This piece closes the back of a toy dog's hollow drop ear and hangs the ear on the head, where a child may pull it outward with 20 N at 38 mm below the mount. The datum is the mount's centre on the ear's seam: the ear's outer half has a rim about 60 mm long and 33 mm wide, turned 8° to the slot, a screw boss at the datum for a 2.2 mm screw from inside the head, a 2 mm peg standing out 1.8 mm at 33 mm below, and a central web 1.2 mm thick to glue to. In the head, a slot 9.2 mm wide runs from the open seam, about 12 mm ahead of the datum, to a closed end 2.7 mm behind the datum; its edges are rails whose inner face lies 9.4 mm in, and which thicken from 2.1 mm at their open end, 9 mm ahead of the datum, to 3.8 mm at the closed end, under a recess 13.2 mm wide (200,000 a year).

The ear must go on without a screw that shows, and stay on. The slot is open at the seam, so I give the piece a key that slides in before the head is closed.

The key's neck is 8.9 mm wide. A flange 12.6 mm wide and 2.4 mm thick lies behind the rails, and a shoulder 12.8 mm wide lies before them. The shoulder slants like the rails, so the key tightens as it reaches the closed end.

The pull makes 20 × 38 = 760 N mm. On the neck's section, less its pocket, that is 760 / 150, about 5 MPa, which ABS carries easily.

A pocket leaves the neck's sides 1.8 mm thick, since a solid key would sink. If it stopped short of the screw and were no wider in the shoulder, the neck's sides would be 3.2 mm thick beside the screw, and the shoulder 3.7 mm thick beside the pocket and about 5 mm beside the screw. Both would still sink, and the slanting faces with them. So the pocket runs on past the screw to 1.8 mm from the key's rear end, and widens in the shoulder, from the seam side, to walls and a floor of 1.8 mm. The screw crosses the pocket, in a groove that leaves 1.2 mm of the rear wall, and its head bears on the flange, while the outer half's boss and web rest on the shoulder's walls. Each of the neck's sides passes at most 760 / 7.1 = 107 N to the shoulder's wall, 1.95 mm further out, through a floor 13.8 mm long: 107 × 1.95 / 7.45 is 28 MPa, below the 40 or so at which ABS yields. The shell is 1.3 mm thick. A web meets the outer half's for glue, a hole takes the peg, and the screw passes through the key. In the injection mould, one forked slide forms the grooves for the rails; the rest draws straight.

The model, in CadQuery:

```python
"""Left ear inner."""

import math
import cadquery as cq

LIMB_WALL = 1.3
RIB = 1.2
DRAFT, SKIN_DRAFT = 0.6, 1.5
PLAY = 0.1  # a side, between mouldings that don't move
CLEAR = 2.4
BOSS = 4.4
HEAD_TILT = 8
EAR_ROWS = ((17, -8.5, 8.5, 3, 3.3, 2.1, 2.3), (9, -16.5, 16.5, 8, 3.8, 2.1, 2.3), (-4, -17, 17, 9, 2.6, 2.2, 2.5), (-20, -14, 14, 7, 3.8, 2.2, 2.3),
            (-36, -11, 11, 3.5, 4, 2.2, 2.1), (-43.5, -6, 6, 2.4, 2.4, 2.1, 2.1))
EAR_YAW = 7
KEY_WIDE, KEY_FRONT, KEY_BACK, KEY_DEEP, KEY_SHOULDER = 9, 11.4, 2.6, 9.4, (13, cq.Location((0, 0, -6), (0, -EAR_YAW - 1.5, 0)))
KEY_FLANGE = 2.4
KEY_POCKET = (10, -4.4)  # length, place; it runs past the screw
RAIL_FRONT = 9
EAR_PIN_Y = -33
EAR_WEB = (51, -7.5)
PEG = 2
EAR_WALL = 1.8


def slope(angle):
    return math.tan(math.radians(angle))


def inset(rows, wall, outward):
    """The rows of the surface that lies wall inside these. outward: the way in which each size grows."""
    start, end = rows[0][0], rows[-1][0]
    way, moved = math.copysign(1, end - start), []
    for k, row in enumerate(rows):
        along = (row[0] - start) / (end - start)
        shift = wall * (1 - 2 * along)
        before, after = rows[max(k - 1, 0)], rows[min(k + 1, len(rows) - 1)]
        sizes = list(row)
        sizes[0] += way * shift
        for i, sign in enumerate(outward, 1):
            flare = sign * (after[i] - before[i]) / abs(after[0] - before[0])
            sizes[i] -= sign * (wall * math.hypot(1, flare) - shift * flare)
        moved.append(sizes)
    return moved


def faired(rows):
    """Rows along the cubic B-spline that has these as its control points, closest at its ends. It stops just short of its tips."""
    spans = len(rows) - 3
    knots = [0] * 3 + list(range(spans + 1)) + [spans] * 3
    first, last, count, fine = 0.04, spans - 0.04, max(3 * spans, 8), []
    for t in (first + (last - first) * (0.2 * k / count + 0.8 * math.sin(math.pi * k / count / 2) ** 2) for k in range(count + 1)):
        span = min(int(t), spans - 1)
        points = list(rows[span:span + 4])
        for level in (1, 2, 3):
            for j in range(3, level - 1, -1):
                share = (t - knots[span + j]) / (knots[span + j + 4 - level] - knots[span + j])
                points[j] = [a + (b - a) * share for a, b in zip(points[j - 1], points[j])]
        fine.append(points[3])
    return fine


def oval(angle, full):
    """A point of the unit superellipse."""
    c, s = math.cos(math.radians(angle)), math.sin(math.radians(angle))
    r = (abs(c) ** full + abs(s) ** full) ** (-1 / full)
    return r * c, r * s


def ear_form(wall=0):
    """The half of the ear that lies below its seam, z = 0, lofted along y with draft all round."""
    rows = inset([(y, x0, x1, inside, n_in) for y, x0, x1, _, inside, _, n_in in EAR_ROWS], wall, (-1, 1, 1))
    tips = [[y, (x0 + x1) / 2, (x0 + x1) / 2, 0, full] for y, x0, x1, _, full in (rows[0], rows[-1])]
    start, end, lean, past, arches = rows[0][0], rows[-1][0], slope(SKIN_DRAFT), 0.4, []
    for y, x0, x1, high, full in faired([tips[0], *rows, tips[1]]):
        points = []
        for c, s in (oval(180 * k / 16, full) for k in range(17)):
            z = (high + past) * abs(s) - past
            points.append(cq.Vector((x0 + x1) / 2 + ((x1 - x0) / 2 - lean * z) * c, y + lean * z * (start + end - 2 * y) / abs(end - start), -z))
        arches.append(cq.Wire.assembleEdges([cq.Edge.makeSpline(points, parameters=list(range(17))), cq.Edge.makeLine(points[-1], points[0])]))
    above = cq.Workplane("XY").box(120, 120, 20, centered=(True, True, False))
    return cq.Workplane(obj=cq.Solid.makeLoft(arches)).cut(above)


def post(d, z0, z1, place=(0, 0)):
    """A round post, d across at z0 and wider by its draft toward z1."""
    long = abs(z1 - z0)
    return cq.Workplane(obj=cq.Solid.makeCone(d / 2, d / 2 + long * slope(DRAFT), long, cq.Vector(*place, z0), cq.Vector(0, 0, z1 - z0)))


def block(wide, long, z0, z1, place=(0, 0), r=0, draft=DRAFT):
    """A rib, pad or pocket, wide x long at z0 and larger by its draft toward z1."""
    ends = []
    for z, more in ((z0, 0), (z1, abs(z1 - z0) * slope(draft))):
        face = cq.Sketch().rect(wide + 2 * more, long + 2 * more)
        if r:
            face = face.vertices().fillet(r + more)
        ends.append(face.moved(cq.Location((*place, z))))
    return cq.Workplane("XY").placeSketch(*ends).loft(ruled=True)


def hang(part):
    return part.rotate((0, 0, 0), (0, 0, 1), -HEAD_TILT)


def make_left_ear_inner():
    """Built along its slot. Its key ends in a flange inside the skull; a web, glued to the outer half's, carries the ear on the key."""
    (wide, shoulder), (long, pocket_x) = KEY_SHOULDER, KEY_POCKET
    key, foot = ((KEY_BACK - KEY_FRONT) / 2, 0), -KEY_DEEP - KEY_FLANGE
    slant = cq.Workplane(cq.Plane(shoulder))

    room = hang(
        ear_form(LIMB_WALL)
        .cut(post(BOSS + 0.6, 0, -8))
        .cut(post(BOSS + 0.6, 0, -8, (0, EAR_PIN_Y)))
        .cut(block(RIB, EAR_WEB[0], 0, -8, (0, EAR_WEB[1])))
    ).cut(block(KEY_BACK + KEY_FRONT, wide, 0, -8, key, r=0.8, draft=0))

    # the pocket is wider in the shoulder, over a floor that slants with it
    hollow = block(KEY_BACK + KEY_FRONT - 0.2 - 2 * EAR_WALL, wide - 0.2 - 2 * EAR_WALL, -KEY_DEEP, 0, key, r=0.8).intersect(
        slant.workplane(offset=EAR_WALL).box(80, 80, 40, centered=(True, True, False))
    )

    pin_hole = hang(cq.Workplane("XY").center(0, EAR_PIN_Y).circle((PEG + PLAY) / 2).extrude(-2.1))

    return (
        block(KEY_BACK + KEY_FRONT - 0.2, wide - 0.2, -KEY_DEEP, -1, key, r=0.8)
        .intersect(slant.box(80, 80, 40, centered=(True, True, False)))
        .union(block(KEY_BACK + KEY_FRONT - 0.4, KEY_WIDE - 0.1, foot, -3, key, r=0.8))
        .union(block(KEY_BACK + RAIL_FRONT - 0.4, wide - 0.4, foot, -KEY_DEEP, ((KEY_BACK - RAIL_FRONT) / 2, 0), r=0.8))
        .union(hang(ear_form()))
        .cut(room)
        .cut(block(long, KEY_WIDE - 2 * EAR_WALL, -KEY_DEEP, 0, (pocket_x, 0), r=0.5))
        .cut(hollow)
        .cut(post(CLEAR, foot, 0))
        .cut(pin_hole)
    )


result = make_left_ear_inner()
```
